Each leg of a walking trainer has two rod ends that pivot on a plate, held from one side only. The pivot is this part; 800 are needed a year.

Datum: the plate's face on the rod's side.

- Plate: 10 mm thick, with a reamed 12 mm hole. Behind it lie a 2.5 mm washer and a thin M12 nut, 6 high, which goes on with medium threadlocker.
- Rod end: a PTFE-lined bush of 20 mm bore, 9.8 long, which needs 10 mm of journal. It must not slide off.
- The rod pulls and pushes with up to 6.8 kN, centred 5.6 mm from the plate, about a million cycles a year.
- The pivot must not turn or loosen in the plate, and must be fitted with ordinary spanners.

The pin overhangs, so its thin end takes the bending: 6.8 kN × 5.6 mm = 38 N m on a 12 mm shank, or 224 MPa. Mild steel would be close to its yield point and would tire quickly, so I use 42CrMo4.

The corner between shank and shoulder lies just where the bending peaks. A sharp one at least doubles the stress, to 450 MPa or more, about all that this steel, hardened and tempered, stands for millions of reversals, and the pin may crack. So the corner has a fillet of 1 mm, which keeps the peak to some 380 MPa, about 15% below that. I ask the plate's designer for a chamfer of 1.2 mm on the hole's edge, on the rod's side, to clear it; on a sharp edge the fillet would ride, and the shoulder would not seat.

It is turned in one piece. The journal is 19.98 mm and exactly 10 long, which leaves the bush free to run. Where it steps down to the shank, a flat shoulder is drawn against the plate by the nut; this clamping, and not the fit alone, keeps the pin from rocking. The threadlocker keeps the nut from working loose. The shank is 11.98 mm for the reamed hole and 20 long, enough for plate, washer and nut with 1.5 mm to spare. Its end takes the nut's thread.

The head is a hexagon 24 across flats and 4 high, milled after turning. It keeps the bush on and gives a spanner its hold.

The model, in build123d:

```python
"""Eye pin. Origin on the shoulder, which a nut draws against the plate; the shank fits the plate's reamed hole."""

from collections import namedtuple
from build123d import *

Bush = namedtuple("Bush", "bore d length flange flange_t")  # ISO 3547, flanged
LINK_BUSH = Bush(20, 23, 9.8, 30, 1.5)
RUNNING = 0.02
JOURNAL = 10
PIN_HEAD = (24, 4)
PIN_SHANK = (12, 20)
SHANK_FILLET = 1  # where the bending peaks; a chamfer of 1.2 in the plate's hole clears it


def turned(*profile):
    """Revolves corners (radius, z) about z."""
    with BuildSketch(Plane.XZ) as half:
        Polygon(*profile, align=None)
    revolve(half.sketch, Axis.Z)


def hexagon(flats, z0, z1, mode=Mode.ADD):
    with BuildSketch(Plane.XY.offset(z0)) as plan:
        RegularPolygon(flats / 2, 6, major_radius=False)
    extrude(plan.sketch, z1 - z0, mode=mode)


(flats, high), (d, length) = PIN_HEAD, PIN_SHANK
r, shank = (LINK_BUSH.bore - RUNNING) / 2, (d - RUNNING) / 2
with BuildPart() as pin:
    turned((0, -length), (shank - 1, -length), (shank, 1 - length), (shank, 0), (r - 0.3, 0), (r, 0.3), (r, JOURNAL), (0, JOURNAL))
    corner = pin.edges().filter_by(GeomType.CIRCLE).filter_by(lambda e: abs(e.radius - shank) < 1e-3).sort_by(Axis.Z)[-1]
    fillet(corner, SHANK_FILLET)
    hexagon(flats, JOURNAL, JOURNAL + high)

result = pin.part
```
